Job: close the gap between a prosthetic finger's moving knuckle and the fixed block behind it, so that skin and cloth don't get caught.

Datum: centre of the knuckle's round back with the finger straight. X points to the fingertip, Z out of the back of the hand.

- Fixed block: X −29 to −21, 16.5 mm wide, top at Z 20.8 with 4 mm corners. It has M1.6 threads in its top at X −22.8, Y ±3.3.
- The knuckle's back has a radius of 20.4 mm, is 16 mm wide with 6 mm corners, reaches down to Z −1 behind, and turns 91° toward the palm about an axis at X 1.75, Z −1.4.
- The socket's edge is at X −25, but beside the ring finger it steps forward to X −18 at Y −10.8; the finger's elastic cover starts at X 18 or farther out.
- Neighbouring fingers stand 23 mm away, with the same gap to close.
- It takes knocks, but no grip load.
- It comes off whenever a finger is serviced.
- 450 a year.

The knuckle doesn't turn about the centre of its own round back. The two are 2.24 mm apart, so as the finger bends, the back rises to −1.4 + 2.24 + 20.4 = Z 21.24. A hood that ran straight forward from the block's top at 20.8 would foul it. I flare the inside by 0.8 mm toward the mouth, which leaves about 0.3 mm at the highest point.

The hood is printed in PA12 powder, dyed black. It is 21 mm wide at the back, so 2 mm stay free to the next finger and 0.3 mm to the socket's step, and 18.8 mm at the mouth. The sides are about 2.1 mm thick at the block and 1 mm at the mouth.

It laps 3.8 mm over the block with 0.1 mm of play a side. Two M1.6 screws from above hold it, with 1.2 mm of nylon under their heads, and it lifts off for service. The palm side is open so that the finger can close.

A shut finger sets the length of the roof. At 91° the rear edge of the knuckle's back stands at X 2.5. If the hood's front sloped back by 2.2 mm toward the top, the roof would end at X 1.3. A slit of up to 1.2 mm would then open over the last 3°, and could catch skin or cloth as the finger straightens. So the front edge runs straight up at X 3.5, which laps the knuckle's edge by 1 mm.

The part in build123d (millimetres):

```python
"""Fairing."""

from build123d import *

BLOCK_X, BLOCK_W, BLOCK_Z, BLOCK_R = (-29, -21), 16.5, (-15.9, 20.8), 4
FAIRING_X, FAIRING_SCREW, FAIRING_SEAT, FAIRING_FLARE = (-24.8, 3.5), (-22.8, 3.3), 22, 0.8  # its mouth flares for the swing of the knuckle's back
LOW = (Align.CENTER, Align.CENTER, Align.MIN)
CUT = Mode.SUBTRACT


def outline(points, plane=Plane.XY, grow=0):
    """A polygon through (x, y) or (x, y, corner radius)."""
    turn = sum(a[0] * b[1] - a[1] * b[0] for a, b in zip(points, [*points[1:], points[0]]))
    with BuildSketch() as sketch:
        Polygon(*[p[:2] for p in points][::1 if turn > 0 else -1], align=None)
        for x, y, radius in (p for p in points if len(p) == 3):
            fillet(sketch.vertices().sort_by_distance((x, y, 0))[0], radius)
        if grow:
            offset(amount=grow)
    return plane * sketch.sketch


def side(points):
    return outline(points, Plane.XZ)


def across(x, width, z0, z1, radius, y=0):
    """A rounded rectangle square to X."""
    with BuildSketch(Plane.YZ.offset(x)) as sketch:
        with Locations((y, (z0 + z1) / 2)):
            RectangleRounded(width, z1 - z0, radius)
    return sketch.sketch


def uprights(points, d, z0, z1, mode=CUT):
    """Holes or bosses along Z."""
    with Locations(*[(x, y, min(z0, z1)) for x, y in points]):
        Cylinder(d / 2, abs(z1 - z0), align=LOW, mode=mode)


def pair(x, y):
    return [(x, -y), (x, y)]


back, front = FAIRING_X
top = BLOCK_Z[1]
with BuildPart() as fairing:
    loft([across(back, 21, -30, top + 1.5, 6), across(front, 18.8, -30, top + FAIRING_FLARE + 1, 7.4)])
    extrude(across(back, BLOCK_W + 0.2, -30, top, BLOCK_R), BLOCK_X[1] - back, mode=CUT)
    loft([across(BLOCK_X[1], BLOCK_W + 0.2, -30, top, BLOCK_R), across(front, BLOCK_W + 0.2, -30, top + FAIRING_FLARE, 6.3)], mode=CUT)
    extrude(side([(back, -10), (front, -3, 5), (front, 25), (back, 25)]), 15, both=True, mode=Mode.INTERSECT)  # upright in front, so that the roof laps the shut knuckle's rear edge
    uprights(pair(*FAIRING_SCREW), 1.8, top - 1, 25)
    uprights(pair(*FAIRING_SCREW), 3.4, FAIRING_SEAT, 25)

result = fairing.part
```
